In a wet-suction machine, air hoses end at flat metal walls with 24 mm ports. This part joins hose to wall, at three places in each machine; 6,000 a year are needed.

- Origin: centre of the port, on the wall's face.
- Two M4 screws come through the wall at 25 mm either side of the centre and reach 6 to 7 mm beyond its face.
- The hose cuff has a 30 mm bore and is 35 mm outside. It must slide down close to the wall.
- Air carries dirty water at up to 20 kPa below atmosphere.
- At one of the three places the hose has no clip, and the wall there moves up and down by up to 25 mm. The cuff's own stretch must hold it.
- With that wall right up, a fixed plate stands 7.5 mm above its face. The tube and hose pass through a 43 mm hole in the plate, on the port's centre.
- The bore may not narrow the 24 mm port.

The clipless hose decides the outside. I make the tube 31.1 mm at the root and 30.6 mm near the tip, so it stretches the 30 mm cuff by 0.6 to 1.1 mm. The last 2 mm taper to 28.6 mm to start the cuff by hand. The pull-off force is still to be tested.

ABS, injection moulded, suits 6,000 small parts a year that meet only air and dirty water. The bore drafts from 24.6 mm at the wall to 24.0 mm at the tip, so it never narrows the port, and the tube wall stays near 3.3 mm.

A 3 mm flange reaches out to ears at ±25 mm. Each has a 10 mm boss, 7 mm high overall, with an open hole for a heat-set M4 insert, so the longer screw does not bottom. The bosses start 20 mm from the centre, which clears the cuff, about 36 mm outside once stretched, by 2 mm. Their tops clear the fixed plate by 0.5 mm, so they may not grow taller.

The insert holes are 5.6 mm at the wall, as the common M4 insert needs. At 5.0 mm they would be 0.6 mm too tight, and the insert could bulge or split its boss. The 5.6 mm hole leaves 2.2 mm of boss round each.

Bare ABS on metal lets air in under suction, and can let dirty water out when the fan stops. So I seal the flange with a 1 mm bead of neutral-cure silicone, laid round the port on a 30 mm circle, inside the screws, just before the flange is screwed down. The ears stay dry and seat on the metal, so the bosses stand no higher. Any silicone that squeezes into the port is wiped out, and the bead cures for a day before the fan runs. A spigot that is taken off needs a fresh bead.

CAD program (CadQuery, mm):

```python
"""Port spigot."""

import cadquery as cq

WALL = 3
INSERT_D, INSERT_L, INSERT_BOSS = 5.6, 6, 10  # M4 heat-set inserts: hole, length and boss
PORT_D = 24
SPIGOT_D = 30
SPIGOT_L = 28
SPIGOT_EARS = 25
SPIGOT_GRIP = (1.1, 0.6)  # by so much a port spigot stretches the bore of a hose's cuff, at its root and at its tip

root, tip = ((SPIGOT_D + grip) / 2 for grip in SPIGOT_GRIP)
ears = [(-SPIGOT_EARS, 0), (SPIGOT_EARS, 0)]

# a bead of silicone round the port seals it to the wall
flange = (
    cq.Workplane("XY")
    .polyline([(-SPIGOT_EARS - 6, -6), (0, -19.5), (SPIGOT_EARS + 6, -6), (SPIGOT_EARS + 6, 6), (0, 19.5), (-SPIGOT_EARS - 6, 6)])
    .close()
    .extrude(WALL)
    .edges("|Z").edges("<Y or >Y").fillet(18)
    .edges("|Z").edges("<X or >X").fillet(5)
)
tube = (
    cq.Workplane("XZ")
    .polyline([(0, WALL), (root, WALL), (tip, SPIGOT_L - 2), (tip - 1, SPIGOT_L), (0, SPIGOT_L)])
    .close()
    .revolve(360, (0, 0), (0, 1))
)
bosses = (
    cq.Workplane("XY", origin=(0, 0, WALL))
    .pushPoints(ears)
    .circle(INSERT_BOSS / 2)
    .extrude(INSERT_L + 1 - WALL, taper=1)
)
port = cq.Workplane("XY").circle((PORT_D + 0.6) / 2).extrude(SPIGOT_L, taper=0.6)
inserts = (
    cq.Workplane("XY")
    .pushPoints(ears)
    .circle((INSERT_D + 0.04) / 2)
    .extrude(INSERT_L + 1, taper=0.55)
)

spigot = flange.union(tube).union(bosses).cut(port).cut(inserts)

result = spigot
```
